- Job: the upper cover of a small robotic mower. It carries controls, sensors, battery bay and hatch.
- Datum: ground under the rear axle; x across, y aft, z up, in mm.
- Chassis edge: level at z 98, from y -330 to 128, 314 wide. Ahead of and behind the drives a sponge strip fills the 1 mm between it and the cover. Chassis cheeks at x ±109.5 rise to z 147 inside the cover, between y -91 and 69. Drive flanges, 54 square, stand outside them, centred at y 0, z 102; wheels, 204 across, start at x ±130.
- Eight 4.2 screws from below: (±92, -268), (±118, -200), (±103, -112), (±88, 86). The chassis pillars are made to reach.
- Control panel: oval 97 × 84 at (0, -36), standing at z 217.5. Four 2.9 screws from below: (±40.5, -24.5), (±22, -8). With it come a keymat, with two keys and two lamps, and a sprung stop paddle, hinged at y -17, z 221.5.
- Keypad board: 1.6 thick, underside at z 207. Four 2.9 × 8 screws from below: (±18, -24), (±18, -54).
- Drain: a socket on the roof of the chassis's cutter tunnel, at (0, -68), top at z 197.
- Top inlay: lies on the skin round panel and dial. Five 2.9 screws from below: (68, -62), (64, -128), (-59, -62), (0, -186), (-60, -208).
- Rain pins: two M3 screws, 9 apart, at y -219, heads on z 198.5.
- Height dial: 55 across, 16 stem, at (0, -124), five click positions.
- Sonar sleeves, 19 across: (±67, -296, 159), aimed 30° outward, 18° up.
- Camera housing: (0, -296, 170), axis 50° up. Its lead and two 2.9 screws pass through the cover along that axis.
- Hatch: 148 wide, from y 57 round the tail down to z 111. It opens 80° about y 36, z 209, on pins in slots of the battery bay.
- Battery bay: four 3.5 screws from below: (±52, -20), (±85, 31). Its lugs meet the cover's bosses at z 200.
- Load: 150 N palm blow on the panel.
- Sun and rain, IP24. 20,000 a year.

The cover has to join many slanted and level interfaces in one weatherproof skin, which points to an injection moulding. ASA keeps its colour and toughness in sunlight. The wall is 3 mm.

The mould opens vertically and parts along the seam and the notches over the drives. The sides are scooped in beside the wheels, to x ±116.5 at the seam's height, and lean 4° for release.

The sonar and camera holes point across the pull. Moulding them would take slanted slides in three directions, so these five holes are drilled in a jig.

The panel sits in a well with a 2.5 mm floor. A drain at its front lets rain out downwards. The dial's well has five notches, 0.7 deep, for a spring ball, and a recess for an O-ring round the stem.

Screw bosses hang from the skin with cored holes for thread-forming screws, so these screws are hidden from above. The keypad board's four holes are 7.2 deep and run 0.8 into the well's floor. Ending at the floor's underside, they would be 6.4 deep, just where the tip of an 8 mm screw through the 1.6 board arrives. 1.7 of floor remains over them.

The model, in CadQuery:

```python
"""Shell."""

import math
import cadquery as cq

DRAFT = 1
FINE_DRAFT = 0.6
CORNER_R, ROOT_R = 1.2, 0.7  # inside corners of mouldings: between walls, and at thin walls and ribs
UP = (0, 0, 1)
DOWN = (0, 0, -1)
SIDES = (1, -1)
PILOT = {2.9: 2.3, 3.5: 2.8, 4.2: 3.35}  # cored holes for thread-forming screws
SEAM, SEAM_GAP, SKIN_TOP, SHELL_WALL = 98, 1, 225, 3
SKIN_ROWS = [(SEAM + SEAM_GAP, -330, 128, 157, -167, 2.1, 7, 0.21), (133, -327, 126, 144, -172, 2.1, 7, 0.14), (165, -328, 117, 132, -168, 2.1, 7, 0.12),
             (191, -308, 106, 111, -132, 2, 6, 0.1), (212, -193, 92, 105, -55, 2, 6, 0.03), (224, -93, 64, 108, 0, 2, 5, 0), (SKIN_TOP, -56, 0, 36, -28, 2, 2.5, 0)]
SCOOP_X, SCOOP_LEAN = 116.5, 4  # flat of the wheel wells
SCOOP_FLARES = ((-69, 69), (40, 225))  # where the flat ends ahead and behind, and the radius it runs out with
NOTCH = [(-90, SEAM - 2), (-72, 141, 12), (52, 141, 12), (68, SEAM - 2)]  # the shell's edge round the drives
PILLARS = [(s * x, y) for x, y in ((92, -268), (118, -200), (103, -112), (88, 86)) for s in SIDES]  # shell screws
PILLAR_DROP = 23
PILLAR_BOSS = 8.4
SENSOR_AT, SENSOR_SPLAY, SENSOR_RISE = (67, -296, 159), 30, 18
SENSOR_FACE = 22
SENSOR_SEAT = 19
SENSOR_FLANGE = 1.2
SENSOR_WALL = 2.5
SENSOR_SWELL = (26, 50, 32)  # depth of the swelling round a port, how much it widens, and how far its middle drops
POD_AT = (0, -296, 170)
POD_RISE = 50
POD_SCREWS = ((-14, 8), (14, 8))
POD_SEAT = -6.5
POD_PORT = -5
RAIN_Y, RAIN_PITCH, RAIN_SEAT = -219, 9, 198.5
INLAY_SCREWS, INLAY_CUP = ((68, -62), (64, -128), (-59, -62), (0, -186), (-60, -208)), 6
CONSOLE_Y = -36
CONSOLE = (48.5, 42)
CONSOLE_FLOOR = 217.5
CONSOLE_SCREWS = ((-40.5, -24.5), (40.5, -24.5))
KEYMAT_SCREWS = ((-22, -8), (22, -8))
PADDLE_TRAVEL = 4
PADDLE_SEATS = ((-22, -46), (22, -46))
PADDLE_PIVOT_Y = -17
TRUNNION_D = 4
CRADLE_X = (34.4, 37)
KEYS = ((-8.5, -6), (8.5, -6))
KEY = (12, 9)
LAMPS = ((-24, -15), (24, -15))
KEYPAD_Z = 207
KEYPAD_HOLES = ((-18, -24), (18, -24), (-18, -54), (18, -54))
DIAL_Y, DIAL_D, DIAL_FLOOR, DIAL_TURN, DIAL_STEPS, DIAL_STEM = -124, 55, 212, 270, 4, 16
DIAL_COLLAR = DIAL_FLOOR - 6.5
DETENT_R = 17
SPOUT_AT, SPOUT_D, SPOUT_Z = (0, -68), 6.4, (192, 197)  # the console drains into the cutter's tunnel: the spout's end and its socket's top
HATCH_HALF = 74
HATCH_SILL = 111
HATCH_PIVOT = (36, 209)
HATCH_PIN_SLOT = (47.8, 52.8)
RELIEF_Y = (17, 54)
RELIEF_FLOOR = 218
RELIEF_UNDER = 215
RIM_HIGH = 52
HATCH_CORNER = 3.5
BAY_LUGS, BAY_LUG_Z = ((-52, -20), (52, -20), (-85, 31), (85, 31)), 197
SHELL_SPRUE = (0, -24)
BOARD_T = 1.6
PADDLE_FOOT = CONSOLE_FLOOR + PADDLE_TRAVEL


def tan(degrees):
    return math.tan(math.radians(degrees))


def polar(r, degrees):
    return r * math.cos(math.radians(degrees)), r * math.sin(math.radians(degrees))


def peg(at, way, length, d, draft=DRAFT):
    """A round boss or core pin: d across at its root, and tapering by the draft."""
    at, way = cq.Vector(at), cq.Vector(way)
    if draft:
        return cq.Solid.makeCone(d / 2, d / 2 - length * tan(draft), length, at, way)
    return cq.Solid.makeCylinder(d / 2, length, at, way)


def pilot(at, way, depth, screw):
    """The cored hole for a thread-forming screw, with its lead-in."""
    mouth = cq.Solid.makeCone(PILOT[screw] / 2 + 0.4, PILOT[screw] / 2 - 0.1, 0.6, cq.Vector(at), cq.Vector(way))
    return peg(at, way, depth, PILOT[screw], 0.55).fuse(mouth)


def contour(corners, level, inset, axis):
    """A closed outline through corners (u, v, radius), drawn in by inset, on a plane across that axis."""
    place = {"z": lambda p: cq.Vector(p.x, p.y, level), "x": lambda p: cq.Vector(level, p.x, p.y), "y": lambda p: cq.Vector(p.x, level, p.y)}[axis]
    points, edges, bends = [cq.Vector(c[0], c[1]) for c in corners], [], []
    hand = math.copysign(1, sum(a.cross(b).z for a, b in zip(points, points[1:] + points[:1])))
    for k, p in enumerate(points):
        a, b = (p - points[k - 1]).normalized(), (points[(k + 1) % len(points)] - p).normalized()
        turn = math.atan2(a.cross(b).z, a.dot(b))
        p = p + cq.Vector(-a.y - b.y, a.x + b.x) * (hand * inset / (1 + a.dot(b)))
        r = corners[k][2] - inset * math.copysign(1, turn * hand) if len(corners[k]) > 2 and corners[k][2] else 0
        run = r * math.tan(abs(turn) / 2)
        bends.append((p - a * run, p + (b - a).normalized() * (r / math.cos(turn / 2) - r), p + b * run, r))
    for (start, middle, end, r), following in zip(bends, bends[1:] + bends[:1]):
        if r:
            edges.append(cq.Edge.makeThreePointArc(place(start), place(middle), place(end)))
        edges.append(cq.Edge.makeLine(place(end), place(following[0])))
    return cq.Wire.assembleEdges(edges)


def prism(corners, start, end, draft=DRAFT, axis="z"):
    """That outline at start, drafted toward end. Along x the corners are (y, z); along y they are (x, z)."""
    first, last = contour(corners, start, 0, axis), contour(corners, end, abs(end - start) * tan(draft), axis)
    if draft:
        return cq.Solid.makeLoft([first, last], True)
    return cq.Solid.extrudeLinear(first, [], last.Center() - first.Center())


def slab(u0, u1, v0, v1, start, end, r=0, draft=DRAFT, axis="z"):
    return prism([(u0, v0, r), (u1, v0, r), (u1, v1, r), (u0, v1, r)], start, end, draft, axis)


def rib(a, b, start, end, t=2, draft=FINE_DRAFT):
    """A rib along z from a to b in plan, t thick at its root."""
    side = cq.Vector(a.y - b.y, b.x - a.x).normalized() * (t / 2)
    return prism([p.toTuple()[:2] for p in (a + side, b + side, b - side, a - side)], start, end, draft)


def mirrored(half):
    """A whole outline from the corners of its +x half."""
    return [*half, *((-c[0], *c[1:]) for c in reversed(half))]


def oval(y, half_axes, start, end, draft=DRAFT, grow=0):
    rims = [cq.Wire.assembleEdges([cq.Edge.makeEllipse(half_axes[0] + g, half_axes[1] + g, cq.Vector(0, y, z))])
            for z, g in ((start, grow), (end, grow - abs(end - start) * tan(draft)))]
    return cq.Solid.makeLoft(rims, True)


def dished(well, r=ROOT_R):
    """A well's hollow, rounded where its wall meets its floor."""
    return cq.Workplane(obj=well).faces("<Z").edges().fillet(r).val()


def spline(points, tangents=None):
    return cq.Edge.makeSpline(points, tangents=tangents, parameters=list(range(len(points))), scale=False)


def skin_row(t):
    rows = SKIN_ROWS
    while len(rows) > 1:
        rows = [[u + (v - u) * t for u, v in zip(a, b)] for a, b in zip(rows, rows[1:])]
    return rows[0]


def scooped(x, y, z):
    """A half width, blended into the wheel well."""
    (front, front_r), (rear, rear_r) = SCOOP_FLARES
    well = SCOOP_X - (z - SEAM) * tan(SCOOP_LEAN) + max(front - y, 0) ** 2 / (2 * front_r) + max(y - rear, 0) ** 2 / (2 * rear_r)
    return x / (1 + (x / well) ** 50) ** (1 / 50)


def skin_z(x, y):
    """The skin's height over a point of the plan."""
    low, high = 0, 1
    for _ in range(30):
        t = (low + high) / 2
        z, nose, tail, half, widest, ahead, behind, taper = skin_row(t)
        s, n, cut = ((widest - y) / (widest - nose), ahead, 0) if y < widest else ((y - widest) / (tail - widest), behind, taper)
        low, high = (t, high) if s < 1 and abs(x) <= scooped(half * (1 - s ** n) ** (1 / n) * (1 - cut * s * s), y, z) else (low, t)
    return z


def skin_ring(t, count=56):
    """Evenly spaced points on the +x half of a level section, from nose to tail."""
    z, nose, tail, half, widest, ahead, behind, taper = skin_row(t)
    fine = []
    for k in range(1201):
        across, along = polar(1, -90 + k * 0.15)
        n, end, cut = (ahead, widest - nose, 0) if along < 0 else (behind, tail - widest, taper)
        r = (abs(across) ** n + abs(along) ** n) ** (-1 / n)
        y = widest + end * r * along
        fine.append(cq.Vector(scooped(half * r * abs(across) * (1 - cut * (r * along) ** 2), y, z), y, z))
    run = [0]
    for a, b in zip(fine, fine[1:]):
        run.append(run[-1] + (b - a).Length)
    ring, i = [fine[0]], 0
    for k in range(1, count):
        s = run[-1] * k / count
        while run[i + 1] <= s:
            i += 1
        ring.append(fine[i] + (fine[i + 1] - fine[i]) * ((s - run[i]) / (run[i + 1] - run[i])))
    return [*ring, fine[-1]]


def ways_along(points):
    return [cq.Vector(1, 0), *((b - a).normalized() for a, b in zip(points, points[2:])), cq.Vector(-1, 0)]


def closed(points):
    """The whole outline from its +x half."""
    first, last = cq.Vector((points[1] - points[0]).Length, 0), cq.Vector(-(points[-1] - points[-2]).Length, 0)
    return cq.Wire.assembleEdges([spline(points, [first, last]), spline([cq.Vector(-p.x, p.y, p.z) for p in points[::-1]], [last, first])])


def skin(depth=0):
    """The mower's body above the seam as one solid, or what lies that depth inside it."""
    rings = []
    for t in (k / 22 for k in range(23)):
        points, above = skin_ring(t), skin_ring(t + 0.001)
        normals = [way.cross(q - p).normalized() for p, q, way in zip(points, above, ways_along(points))]
        if t in (0, 1):  # the first and last sections stay level
            normals = [cq.Vector(0, 0, 1) if t else cq.Vector(n.x, n.y) * (1 / (1 - n.z ** 2)) for n in normals]
        rings.append(closed([p - n * depth for p, n in zip(points, normals)]))
    return cq.Solid.makeLoft(rings)


def sensor_plane(side):
    across, up = polar(1, SENSOR_RISE)
    ahead, out = polar(across, SENSOR_SPLAY)
    return cq.Plane(origin=(side * SENSOR_AT[0], *SENSOR_AT[1:]), xDir=(ahead, side * out, 0), normal=(side * out, -ahead, up))


POD_PLANE = cq.Plane(origin=POD_AT, xDir=(1, 0, 0), normal=(0, -polar(1, POD_RISE)[0], polar(1, POD_RISE)[1]))


def pillar_top(x, y):
    return round(skin_z(x, y)) - PILLAR_DROP


def inlay_seat(x, y):
    return round(skin_z(x, y)) - INLAY_CUP


def sensor_cone(side, wall=0):
    (depth, widening, drop), plane = SENSOR_SWELL, sensor_plane(side)
    level, r = -SENSOR_FLANGE - wall, SENSOR_FACE / 2 + 1.5 - wall / 2
    rims = [cq.Workplane(cq.Plane(origin=plane.toWorldCoords(at), xDir=plane.yDir * -1, normal=plane.zDir)).circle(radius).val()
            for radius, at in ((r, (0, 0, level)), (r + widening, (0, -drop, level - depth)))]
    return cq.Solid.makeLoft(rims, True).intersect(slab(-150, 150, -340, -200, SEAM + 20 - wall, SKIN_TOP, 0, 0))


def nose_holes():
    """Mouth, way, depth and diameter of the slanted holes: the two sonar ports, the camera's lead and the pod's screws."""
    holes = [(plane.toWorldCoords((0, 0, -SENSOR_FLANGE)), plane.zDir * -1, 9, SENSOR_SEAT) for plane in map(sensor_plane, SIDES)]
    return holes + [(POD_PLANE.toWorldCoords((u, v, 2)), POD_PLANE.zDir * -1, 14, d) for u, v, d in ((0, POD_PORT, SENSOR_SEAT), *((*p, 3.2) for p in POD_SCREWS))]


def paddle_cradle(side):
    """A fork on the console's floor for one of the paddle's trunnions."""
    y, r = PADDLE_PIVOT_Y, TRUNNION_D / 2 + 0.05
    notch = [(y - r - 0.5, PADDLE_FOOT + 2), (y - r - 0.03, PADDLE_FOOT + 0.9), (y - r, PADDLE_FOOT - r, r - 0.1), (y + r, PADDLE_FOOT - r, r - 0.1), (y + r + 0.03, PADDLE_FOOT + 0.9), (y + r + 0.5, PADDLE_FOOT + 2)]
    return slab(side * CRADLE_X[0], side * CRADLE_X[1], y - 4, y + 4, CONSOLE_FLOOR, PADDLE_FOOT + 1.6).cut(prism(notch, side * 30, side * 40, 0, "x"))


def hatch_opening():
    half = HATCH_HALF + 0.5
    rear_view = mirrored([(half, HATCH_SILL, HATCH_CORNER), (half + (230 - HATCH_SILL) * tan(FINE_DRAFT), 230)])
    return prism(rear_view, RELIEF_Y[1] - 5, 140, 0, "y").intersect(slab(-90, 90, RELIEF_Y[1], 150, HATCH_SILL - 1, 231, 0, -FINE_DRAFT))


def shell_hollows():
    """Wells, openings and holes that are formed from outside."""
    dial_at = (0, DIAL_Y, DIAL_FLOOR)
    cuts = [dished(oval(CONSOLE_Y, CONSOLE, CONSOLE_FLOOR, 230, -DRAFT, 0.1)).cut(
                peg((*SHELL_SPRUE, CONSOLE_FLOOR), UP, SKIN_TOP - CONSOLE_FLOOR, 4.4),  # post under the panel, where the sprue enters
                *(peg((*p, CONSOLE_FLOOR), UP, 2.5, 7.4).cut(peg((*p, CONSOLE_FLOOR), UP, 2.5, 4, -DRAFT)) for p in PADDLE_SEATS), *map(paddle_cradle, SIDES)),
            dished(peg(dial_at, UP, 12, DIAL_D + 1.5, -28)), peg(dial_at, DOWN, 2.4, DIAL_STEM + 3.3, 0), peg(dial_at, DOWN, 11, DIAL_STEM + 0.7, FINE_DRAFT),
            peg((*SPOUT_AT, CONSOLE_FLOOR), DOWN, CONSOLE_FLOOR - SPOUT_Z[0] + 1, SPOUT_D - 2.6, 0.55),  # drain
            hatch_opening(),
            dished(slab(-HATCH_HALF, HATCH_HALF, RELIEF_Y[0], RELIEF_Y[1] + 8, RELIEF_FLOOR, 230, 3, -10)),
            slab(-RAIN_PITCH, RAIN_PITCH, RAIN_Y - 4.2, RAIN_Y + 4.2, RAIN_SEAT, RAIN_SEAT + 5, 4, -10)]
    cuts += [peg((s * RAIN_PITCH / 2, RAIN_Y, RAIN_SEAT), DOWN, 4, 3.2, 0) for s in SIDES]
    cuts += [peg((*p, CONSOLE_FLOOR), DOWN, 4, d, 0) for places, d in ((LAMPS, 4), (CONSOLE_SCREWS + KEYMAT_SCREWS, 3.2)) for p in places]
    cuts += [slab(x - KEY[0] / 2 - 1, x + KEY[0] / 2 + 1, y - KEY[1] / 2 - 1, y + KEY[1] / 2 + 1, CONSOLE_FLOOR, CONSOLE_FLOOR - 4, 2.5, 0) for x, y in KEYS]  # the keymat spans these
    for x, y in INLAY_SCREWS:
        cuts += [peg((x, y, inlay_seat(x, y)), UP, 10, 7, -2), peg((x, y, inlay_seat(x, y)), DOWN, 4, 3.2, 0)]
    for k in range(2 * DIAL_STEPS + 1):  # ticks round the dial: long ones at the notches
        inner, outer = (cq.Vector(0, DIAL_Y) + cq.Vector(*polar(r, -90 + k * DIAL_TURN / DIAL_STEPS / 2)) for r in (35.5, 38.5 if k % 2 else 40.5))
        middle = (inner + outer) * 0.5
        z = skin_z(middle.x, middle.y)
        cuts.append(rib(inner, outer, z - 0.7, z + 2, 1, -3))
    cuts += [peg(cq.Vector(*dial_at) + cq.Vector(*polar(DETENT_R, 90 + k * DIAL_TURN / DIAL_STEPS)), DOWN, 0.7, 2.4, 45) for k in range(DIAL_STEPS + 1)]  # the detent's notches
    return cuts + [peg(plane.toWorldCoords((0, 0, -SENSOR_FLANGE)), plane.zDir, 4, SENSOR_FACE + 0.6, -30) for plane in map(sensor_plane, SIDES)]


def pod_pads():
    """Seats for the pod's screws, square to them."""
    above = slab(-40, 40, -40, 40, POD_SEAT, 10, 0, 0).moved(cq.Location(POD_PLANE))
    return [peg(POD_PLANE.toWorldCoords((u, v, POD_SEAT)) - cq.Vector(0, 0, 8), UP, 22, 10, -DRAFT).intersect(above) for u, v in POD_SCREWS]


def shell_outside():
    body = skin().fuse(*[sensor_cone(s) for s in SIDES]).clean()
    return body.cut(*shell_hollows()).clean()


def well_rim(edge):
    """Whether an edge runs round the console or the dial where their walls meet the skin."""
    box = edge.BoundingBox()
    return box.zmin > DIAL_FLOOR - 2.4 and box.zlen > 0.05 and box.xlen > 5 and box.ylen > 5


def shell_room():
    room = skin(SHELL_WALL).fuse(*[sensor_cone(s, SENSOR_WALL) for s in SIDES]).clean()
    # Floors of the console, the dial's well, the hatch's relief and the rain pins' recess
    room = room.cut(oval(CONSOLE_Y, CONSOLE, RELIEF_UNDER, 227, -DRAFT, 2.5), peg((0, DIAL_Y, DIAL_FLOOR - 2.5), UP, 14, DIAL_D + 4.5, -28)).clean()
    room = room.fillet(CORNER_R, [e for e in room.Edges() if well_rim(e)])
    room = room.cut(
        peg((0, DIAL_Y, DIAL_COLLAR), UP, 5, DIAL_STEM + 7, -DRAFT), peg((*SPOUT_AT, SPOUT_Z[0]), UP, RELIEF_UNDER - SPOUT_Z[0] + 1, SPOUT_D, -FINE_DRAFT),
        slab(-HATCH_HALF - 2.5, HATCH_HALF + 2.5, RELIEF_Y[0] - 2.3, RELIEF_Y[1] + 1, RELIEF_UNDER, 226, 5, -10),
        slab(-RAIN_PITCH - 2, RAIN_PITCH + 2, RAIN_Y - 6.2, RAIN_Y + 6.2, RAIN_SEAT - 2.5, RAIN_SEAT + 4, 6, -10)).clean()
    # Screw bosses
    bosses = [((x, y, pillar_top(x, y)), PILLAR_BOSS, 4.2, PILLAR_DROP - 5) for x, y in PILLARS]
    bosses += [((x, y, BAY_LUG_Z + 3), 7, 3.5, skin_z(x, y) - BAY_LUG_Z - 7) for x, y in BAY_LUGS]
    room = room.cut(*[peg(at, UP, depth + 9, d, -FINE_DRAFT).cut(pilot(at, UP, depth, screw)) for at, d, screw, depth in bosses]).clean()
    keypad_seats = [(x, y, KEYPAD_Z + BOARD_T) for x, y in KEYPAD_HOLES]
    room = room.cut(*[peg(at, UP, 9, 6, -FINE_DRAFT) for at in keypad_seats]).clean()
    room = room.fuse(*[pilot(at, UP, 7.2, 2.9) for at in keypad_seats]).clean()  # they run 0.8 into the console's floor, past the screws' tips
    room = room.cut(*[peg((x, y, inlay_seat(x, y) - 2.2), UP, 10, 11, -2) for x, y in INLAY_SCREWS], *pod_pads()).clean()
    y, z = HATCH_PIVOT  # keepers that close the slots of the hatch's pins
    room = room.cut(*[slab(s * (HATCH_PIN_SLOT[0] + 0.3), s * RIM_HIGH, y - 1.5, y + 1.5, RELIEF_UNDER + 0.5, z + 1.6) for s in SIDES]).clean()
    return room.fuse(*[prism(NOTCH, s * 100, s * 180, 0, "x") for s in SIDES]).clean()


def shell_moulding():
    return shell_outside().cut(shell_room())


shell = shell_moulding().cut(*[peg(*hole, 0) for hole in nose_holes()]).clean()

result = cq.Workplane(obj=shell)
```
